We need the cover that closes the underside of a 50 g quadcopter, 200,000 a year. Datum: ground plane, craft's centreline, nose toward -y.

The hull's underside is at z 6.7, 27.3 wide, with its front at y -19.8; its opening is 25 wide and ends at y 14.5. Pilot holes for 1.4 mm screws wait at (±9.5, -17.2), z 6.7, and (±8, 18), z 4.5.

Inside lies a video board, 20 wide and 0.8 thick, from y -14.3 to 4.5, on 1 mm foam tape; a tab of it, 13 wide, runs forward to y -17.5, and a strip, x 5.4 to 10, runs on to y 13. It loses 0.5 W. A camera, 7.5 square with a lens 4.6 across and 1.4 long, looks down at (0, 9.3), its front face at z 4.5. The battery's underside is at z 8.7.

The cover also closes, from below, two open bearings, or saddles, for 2.6 mm trunnions at y -25, z 11.8, between 8.6 and 9.7 from the centreline; the hull's cheeks stand outside them, from 10 to 11.1. A rubber friction ring, 2.5 in bore and 1 thick, sits on each trunnion in the 0.8 gap inside its saddle. The camera, with its rings on, is set down on the cover first, and the cover then carries it up into the saddles. Stay 2 mm off the ground.

The cover is a shallow tray, and its neighbours ask for ribs, prongs and a camera pocket. I mould it in ABS, which gives all of these in one piece.

The floor is 1.1 mm thick with its underside at z 3. Three pairs of ribs rise to z 8.6, 0.1 mm under the battery. Their inner edges leave the video board about 0.2 mm on each side, and their outer edges locate the cover in the hull's opening. Up to z 6.7, the tray's rim, each rib is filled out to the wall. Edges that ran straight down would leave a slit there, at most 0.18 mm wide and 0.9 mm deep, and the steel that forms it would be too thin to last.

Two prongs 1.1 mm thick reach forward and up to z 11.8, where a half-round of 2.8 mm closes each trunnion bearing. Their inner faces are chamfered at the top.

The front screw heads sink into pads; the rear screws pass through two lugs. Nine slots, 1 mm wide and 9.5 mm long, and four shorter ones let the board's heat out. The lower camera rests on a ring round a 4.8 mm lens hole, between two ribs.

The part in build123d (millimetres):

```python
"""Belly cover."""

from math import radians, tan
from build123d import *

DRAFT = 1.0
SLOPE = tan(radians(DRAFT))
PIN_SLOPE = tan(radians(0.6))
WALL = 1.1
PLAY = 0.2
LEAD_IN = 0.3
SIDES = (1, -1)
HEAD_D = 2.7
CLEAR_D = 1.6
BOSS_D = 3.4
WAIST_X = 13.9
WIDEST_Z = 20
HULL_Z = 6.7
HULL_FRONT_Y = -20
DECK_END_Y = 14.5  # the hull's opening ends
BAY_X = 12.3
RAIL_X = 8
BELLY_SCREW_FRONT = (9.5, -17.2)
BELLY_SCREW_REAR = (RAIL_X, 18)
CAMERA_AT = (0, -25, 11.8)
TRUNNION_D = 2.6
SADDLE_X = (8.6, 10, 11.1)  # saddle, cheek, outside
CHEEK_R = 2.8
RING_LEAD_IN = (0.4, 0.8)  # depth and height, on saddles and prongs
MODULE_W = 7.5
LENS_D = 4.6
BELLY_Z, BELLY_KNEE_Z, BELLY_X = 3, 5.6, 11.6
BELLY_RIBS_Y = (-11, 0, 11)
BELLY_SEAT_Z, BELLY_LUG_Z = 5.7, 4.5
DOWN_CAMERA_AT = (0, 9.3, 4.5)
VENT_W, VENT_PITCH = 1, 2.2
BELLY_VENTS = ((-6.8, 9.5, range(-4, 5)), (8.8, 7, (-4, -3, 3, 4)))  # y, length and places: under the video board, and beside the downward camera
VIDEO_X = 10
CASE_Z = (8.7, 13.5, 18.4)  # bottom, joint, top
CASE_PLAY = 0.1


def mirrored(points):
    return [*points, *((-x, y) for x, y in reversed(points))]


def drafted(face, z_from, z_to, neutral=None, angle=DRAFT):
    """The face drawn out from z_from to z_to: narrower toward z_to, and of true size at neutral."""
    way = 1 if z_to > z_from else -1
    solid = Solid.extrude(Pos(0, 0, z_from) * face, (0, 0, z_to - z_from))
    flanks = [f for f in solid.faces() if abs(f.normal_at().Z) < 0.5]
    return solid.draft(flanks, Plane((0, 0, z_from if neutral is None else neutral), z_dir=(0, 0, way)), angle)


def rib(x, y, z_from, z_to, angle=DRAFT):
    """A drafted rib between two pairs of limits, of true size at its free end z_to."""
    return drafted(Face(Wire.make_polygon([(min(x), min(y)), (max(x), min(y)), (max(x), max(y)), (min(x), max(y))])), z_from, z_to, z_to, angle)


def pin(x, y, d, z_from, z_to, lead_in=0.0):
    """A drafted boss, peg or core pin, of diameter d at its free end z_to."""
    way, r = (1 if z_to > z_from else -1), d / 2
    tip = [(r, z_to - way * lead_in), (r - lead_in, z_to)] if lead_in else [(r, z_to)]
    return Pos(x, y) * turned([(0, z_from), (r + abs(z_to - z_from) * PIN_SLOPE, z_from), *tip, (0, z_to)])


def bore(x, y, d, z_mouth, z_end, lead_in=LEAD_IN):
    """A plain hole with a lead-in at its mouth."""
    way, r = (1 if z_end > z_mouth else -1), d / 2
    return Pos(x, y) * turned([(0, z_mouth), (r + lead_in, z_mouth), (r, z_mouth + way * lead_in), (r, z_end), (0, z_end)])


def turned(profile, arc=360):
    return Solid.revolve(Face(Wire.make_polygon([(r, 0, z) for r, z in profile])), arc, Axis.Z)


def across(profile, x0, x1):
    """A (y, z) outline drawn out from x0 to x1."""
    return Solid.extrude(Face(Wire.make_polygon([(x0, y, z) for y, z in profile])), (x1 - x0, 0, 0))


def lengthwise(profile, y0, y1):
    """An (x, z) outline drawn out from y0 to y1."""
    return Solid.extrude(Face(Wire.make_polygon([(x, y0, z) for x, z in profile])), (0, y1 - y0, 0))


def vents(y, length, places, z_from, z_to):
    """A row of slots, side by side."""
    with BuildPart() as slots:
        with BuildSketch(Plane.XY.offset(z_from)):
            with Locations(*((k * VENT_PITCH, y) for k in places)):
                SlotOverall(length, VENT_W, rotation=90)
        extrude(amount=z_to - z_from)
    return slots.part


def ring_lead_in(side, way):
    """The chamfer on a saddle (way 1) or a prong (-1), over which the friction ring slides in."""
    (_, y, z), x, (deep, high) = CAMERA_AT, SADDLE_X[0], RING_LEAD_IN
    return lengthwise([(side * (x + deep), z), (side * (x - deep), z + 2 * way * high), (side * (x - deep), z)], y - CHEEK_R - 0.5, y + CHEEK_R)


def belly_form(wall=0.0):
    """The belly's blister, or the room in it."""
    x, front = WAIST_X - (WIDEST_Z - HULL_Z) * SLOPE, HULL_FRONT_Y + (WIDEST_Z - HULL_Z) * SLOPE
    rows = ((HULL_Z + wall, x - wall + 0.02 * wall, 0), (BELLY_KNEE_Z + 0.4 * wall, x - wall - 0.03, 0.03), (BELLY_Z + wall, BELLY_X - 0.4 * wall, 0.5))
    with BuildPart() as form:
        for z, half, back in rows:
            with BuildSketch(Plane.XY.offset(z)):
                Polygon(*mirrored([(half, front + wall + back), (half, DECK_END_Y + WALL - wall - back)]), align=None)
        loft(ruled=True)
    return form.part


(_, cy, cz), (saddle, cheek, _) = CAMERA_AT, SADDLE_X
floor = BELLY_Z + WALL
with BuildPart() as cover:
    add(belly_form())
    add(belly_form(WALL), mode=Mode.SUBTRACT)
    for side in SIDES:
        # front screw in a sunk pad, rear screw in a lug
        x, y = BELLY_SCREW_FRONT
        add(pin(side * x, y, 4.9, floor - 0.5, HULL_Z) & belly_form(0.3))
        add(pin(side * x, y, HEAD_D + 0.4, BELLY_Z, BELLY_SEAT_Z), mode=Mode.SUBTRACT)
        add(bore(side * x, y, CLEAR_D, BELLY_SEAT_Z, HULL_Z + 1, 0.1), mode=Mode.SUBTRACT)
        x, y = BELLY_SCREW_REAR
        with BuildSketch(Plane.XY.offset(BELLY_LUG_Z)):
            with Locations((side * x, y)):
                Circle(BOSS_D / 2 + 0.3)
                Rectangle(BOSS_D + 0.6, y - DECK_END_Y - 0.4, align=(Align.CENTER, Align.MAX))
                Circle(CLEAR_D / 2, mode=Mode.SUBTRACT)
        extrude(amount=-WALL)
        add(rib((side * (x - BOSS_D / 2 - 0.3), side * (x + BOSS_D / 2 + 0.3)), (DECK_END_Y + 0.4, DECK_END_Y + WALL), BELLY_LUG_Z, HULL_Z))
        # ribs locate the cover and the video board, and carry the battery; up to the rim they run into the wall, so that no thin slit is left
        for y in BELLY_RIBS_Y:
            inner, outer, top = VIDEO_X + 0.15, BAY_X + 0.05, CASE_Z[0] - CASE_PLAY
            profile = [(inner, floor - 0.3), (inner + 0.1, top), (outer - 0.4, top), (outer, top - 0.5), (outer + 0.03, HULL_Z),
                       (WAIST_X - WALL, HULL_Z), (WAIST_X - WALL, BELLY_KNEE_Z), (BELLY_X - 0.4, floor - 0.3)]
            with BuildSketch(Plane.XZ.offset(-y)):
                Polygon(*[(side * u, z) for u, z in profile][::side], align=None)
            add(extrude(amount=WALL, both=True, mode=Mode.PRIVATE) & rib((-WAIST_X, WAIST_X), (y - WALL / 2, y + WALL / 2), BELLY_Z, top))
        # prong that closes the camera's saddle
        root = HULL_FRONT_Y + 0.9
        prong = across([(root, BELLY_Z + 1), (root, HULL_Z - 0.1), (HULL_FRONT_Y - 0.1, HULL_Z - 0.1), (HULL_FRONT_Y - 0.2, cz), (cy - CHEEK_R + 0.3, cz),
                        (cy - CHEEK_R + 0.4, cz - 1.7), (cy, cz - CHEEK_R), (HULL_FRONT_Y - 0.5, BELLY_Z + 1)], 0, side * WAIST_X)
        add((prong & rib((side * saddle, side * (saddle + WALL)), (cy - 5, 0), cz, BELLY_Z + 1)) - ring_lead_in(side, -1))
    for row in BELLY_VENTS:
        add(vents(*row, BELLY_Z, floor), mode=Mode.SUBTRACT)
    with BuildSketch(Plane.YZ):
        with Locations((cy, cz)):
            Circle((TRUNNION_D + PLAY) / 2)
    extrude(amount=cheek, both=True, mode=Mode.SUBTRACT)
    # pocket of the downward camera
    x, y, z = DOWN_CAMERA_AT
    half = MODULE_W / 2 + 0.1
    add(pin(x, y, LENS_D + 2, floor - 0.5, z))
    for side in SIDES:
        add(rib((side * half, side * (half + WALL)), (y - 2, y + 2), floor - 0.5, z + 1.8))
    add(bore(x, y, LENS_D + PLAY, BELLY_Z, z + 1), mode=Mode.SUBTRACT)

result = cover.part
```
